- Guides one side of an air slide's carriage and also brings air from the near end plate to the far one.
- Datum: the near plate's outer face. That plate is 16 mm thick, with a 10 H7 through bore that a split clamp closes on the part.
- The far plate's inner face lies at 175 mm. Its seat is 10 H7, 4.5 mm deep, followed by an M7 × 0.75 thread down to 12.3 mm and a drilled end at 13.8 mm. Air leaves sideways there through a 3.3 mm hole centred 12 mm deep.
- The customer's M5 air fitting screws in at the datum.
- Ball bushings for a 10 mm shaft run between the plates; mid-span load is 37 N, sag at most 0.05 mm.
- 7 bar, no leak; clear passage at least 2.5 mm.
- It is tightened into the far plate before the near plate goes on.
- Yearly need: 3,000.

A pipe that balls can run on is sold as hollow linear shafting, ground and chromed. Its ends are annealed to order, so they can be turned and tapped.

The 4 mm bore passes the air and costs under 3% of the bending stiffness; the rod sags 0.03 mm. At the datum end the bore is tapped M5, 7 mm deep.

At 179.5 mm a shoulder bottoms in the far seat. The M7 stud beyond it is 6.5 mm long with a 1.2 mm thread relief, and ends 2.8 mm short of the drilled floor, so air can turn into the side hole.

A groove with an 8.5 mm root, 1.2 mm from the shoulder, holds a 1 mm O-ring. The seat squeezes it to 0.75 mm, or 25%.

Two spanner flats, 9 mm across and 5 mm wide, take the tightening torque. They lie at 5.5 to 10.5 mm, where the near plate covers them and no ball runs. The near end has no shoulder, so the clamp accepts small length errors.

The model, in OpenSCAD:

```openscad
// Air rod.

$fn = 96;
eps = 0.01;

stroke = 100;
rod_d = 10;  // hardened, chromed linear shafting, h6 as sold, in H7 seats
lead = 0.5;
edge = 0.3;
M5 = [5, 0.8];
M7F = [7, 0.75];
plate_t = 16;
air_seat = 4.5;
port_deep = 7;  // M5 x 0.8 air ports
carriage_l = 57;
air_bore = 4;
stud_l = 6.5;
stud_relief = [6, 1.2];
air_gland = [8.5, 1.4, 1.2];
flats_af = 9;
flats_w = 5;
pad_t = 1;
span = carriage_l + stroke + 2 * pad_t;
air_l = plate_t + span + air_seat;
air_gland_z = air_l - air_gland[2] - air_gland[1];

// The tap drill of a thread.
function core(thread) = thread[0] - thread[1];

// A tapped hole from z = 0 upward.
module tapped(thread, depth, drilled) {
    translate([0, 0, -eps]) {
        cylinder(d = thread[0], h = depth + eps);
        cylinder(d = core(thread), h = drilled + eps);
    }
}

// Two spanner flats from z upward.
module flats(z, length) {
    for (a = [0, 180])
        rotate([0, 0, a])
            translate([flats_af / 2, -flats_af / 2, z])
                cube([flats_af, flats_af, length]);
}

// The turned outside, with its grooves and chamfers.
module turned() {
    rod_r = rod_d / 2;
    stud_r = M7F[0] / 2;
    gland_r = air_gland[0] / 2;
    relief_r = stud_relief[0] / 2;
    top = air_l + stud_l;

    rotate_extrude()
        polygon([
            [0, 0],
            [rod_r - lead, 0],
            [rod_r, lead],
            // gland
            [rod_r, air_gland_z],
            [gland_r, air_gland_z],
            [gland_r, air_gland_z + air_gland[1]],
            [rod_r, air_gland_z + air_gland[1]],
            // shoulder
            [rod_r, air_l - edge],
            [rod_r - edge, air_l],
            // stud and its relief
            [relief_r, air_l],
            [relief_r, air_l + stud_relief[1]],
            [stud_r, air_l + stud_relief[1]],
            [stud_r, top - lead],
            [stud_r - lead, top],
            [0, top]
        ]);
}

difference() {
    turned();
    translate([0, 0, -eps])
        cylinder(d = air_bore, h = air_l + stud_l + 2 * eps);
    tapped(M5, port_deep, port_deep + 2);  // M5 x 0.8 port of the far chamber
    flats((plate_t - flats_w) / 2, flats_w);
}
```
